We level a machine frame on jacking screws, then need something solid under each foot so that the jacking screw can be backed off. The gap left between foot and floor plate is 4 mm.

Take the leg's axis as datum, with x pointing out of the frame:
- The leg is 60 mm square. Its foot plate covers x −36 to 66 and y ±64 mm.
- Two M12 screws at (0, ±48) pass through the gap. They are already in place, but loose.
- The M12 jacking screw stands at (48, 0).
- The only free access is from the −x side.

Each foot carries up to 2.5 kN, plus the pull of the two screws. Dry indoor hall, concrete dust. We need 120 a year.

The piece must go in past two standing screws, so it is a flat plate with two open slots that face +x. It is laser-cut from 4 mm S235, which is the gap itself, and zinc-plated. Another gap needs only another sheet gauge with the same outline.

The slots are 14 mm wide, 1 mm clear of the M12 screws on each side. They end 7 mm behind the screw axes, so the plate can be pushed fully home.

It covers x −36 to 36 and the foot's full 128 mm. That puts steel under the whole leg and on both sides of each screw, and stops 6 mm short of the jacking screw. About 8,000 mm² remain after the slots, so 2.5 kN presses with only 0.3 MPa. The screws press harder: an M12 of class 8.8, fully tightened, pulls with about 40 kN. The foot spreads that over a circle of some 32 mm, of which the slot leaves about 490 mm². That makes some 80 MPa, about a third of the yield strength of S235. The corners are rounded by 2 to 4 mm for handling.

The model, in CadQuery:

```python
"""Foot packing. Slides in round the screws once the frame is level; the leveller is then backed off."""

import cadquery as cq

FOOT_IN = 36
FOOT_HALF = 64
FOOT_SCREW_Y, PACKING_T, PACKING_SLOT = 48, 4, 14  # two screws draw each foot onto packing of the gauge that levels it

SLOT_L = FOOT_IN + PACKING_SLOT / 2
SLOT_X = FOOT_IN - SLOT_L / 2

packing = (
    cq.Workplane("XY")
    .rect(2 * FOOT_IN, 2 * FOOT_HALF)
    .extrude(PACKING_T)
    # open slots for the screws
    .pushPoints([(SLOT_X, -FOOT_SCREW_Y), (SLOT_X, FOOT_SCREW_Y)])
    .rect(SLOT_L, PACKING_SLOT)
    .cutBlind(PACKING_T)
)

# slot ends, then the open side, then the back
packing = packing.edges("|Z").edges("<<X[1]").fillet(6)
packing = packing.edges("|Z").edges(">X").fillet(2)
packing = packing.edges("|Z").edges("<X").fillet(4)

result = packing
```
